- Keeps a wrench pinion from sliding out of a lathe-type chuck, yet lets it turn.
- Depths are from the chuck's back face, which is bolted flat against a spindle flange. Nothing may stand out of that face.
- Chuck body: a 10 mm counterbore 6 mm deep, then an M6 thread to 16 mm, where it opens into the pinion's bore.
- Pinion: a groove 4.7 mm wide all round, its floor at 18 mm. The pin must not touch this floor.
- Load: with 80 N m on the wrench, the bevel teeth push the pinion outward with 7.5 kN × tan 30° × sin 8.4°, about 630 N, across the pin.
- It is taken out only when the chuck is stripped.
- Each chuck has three, which makes 1,800 a year.

The depth matters most: too short and the pinion escapes, too long and it jams. A plain set screw would leave this to the fitter. This pin has a head that seats in the counterbore, so its tip always stops at 17.8 mm. It reaches 1.8 mm into the groove and stays 0.2 mm off the floor.

The tip is 4.5 mm thick and gives the pinion 0.2 mm of end play. The 630 N acts about 1.9 mm from the end of the thread, so the tip sees 630 × 1.9 / 8.9 = 135 MPa in bending. C45 carries that without hardening.

The head is 9 mm across and 5 mm high. It lies 1 mm below the back face, clear of the spindle's flange. A slot 1.5 mm wide takes a screwdriver. A neck under the head lets it seat flat.

The pin is turned and threaded from bar, slotted and blackened.

The part in OpenSCAD (millimetres):

```openscad
// Pinion pin. z = 0 is the underside of the head, 6 mm below the chuck's back face; z runs up toward that face.

$fn = 96;

EDGE = 0.5;

PIN_THREAD = 9;
PIN_SLOT = [1.5, 2];  // width, depth

PIN_END = -11.8;
PIN_TIP = 4.5;        // diameter of the plain tip
PIN_SHAFT = 6;        // diameter of the thread
PIN_HEAD = [9, 5];    // diameter, height
PITCH = 1;

// The groove in which the thread ends at the head: diameter, length
RELIEF = [PIN_SHAFT - 1.4 * PITCH, 2 * PITCH];

// The outline (r, z) of the pin from its tip upward, edges broken.
PIN = [
    [0, PIN_END],
    [PIN_TIP / 2 - EDGE, PIN_END],
    [PIN_TIP / 2, PIN_END + EDGE],
    [PIN_TIP / 2, -PIN_THREAD],
    [PIN_SHAFT / 2, 0.75 - PIN_THREAD],
    [PIN_SHAFT / 2, -RELIEF[1]],
    [RELIEF[0] / 2, -RELIEF[1]],
    [RELIEF[0] / 2, 0],
    [PIN_HEAD[0] / 2 - EDGE, 0],
    [PIN_HEAD[0] / 2, EDGE],
    [PIN_HEAD[0] / 2, PIN_HEAD[1] - EDGE],
    [PIN_HEAD[0] / 2 - EDGE, PIN_HEAD[1]],
    [0, PIN_HEAD[1]]
];

difference() {
    rotate_extrude() polygon(PIN);
    translate([0, 0, PIN_HEAD[1]])
        cube([10, PIN_SLOT[0], 2 * PIN_SLOT[1]], center = true);
}
```
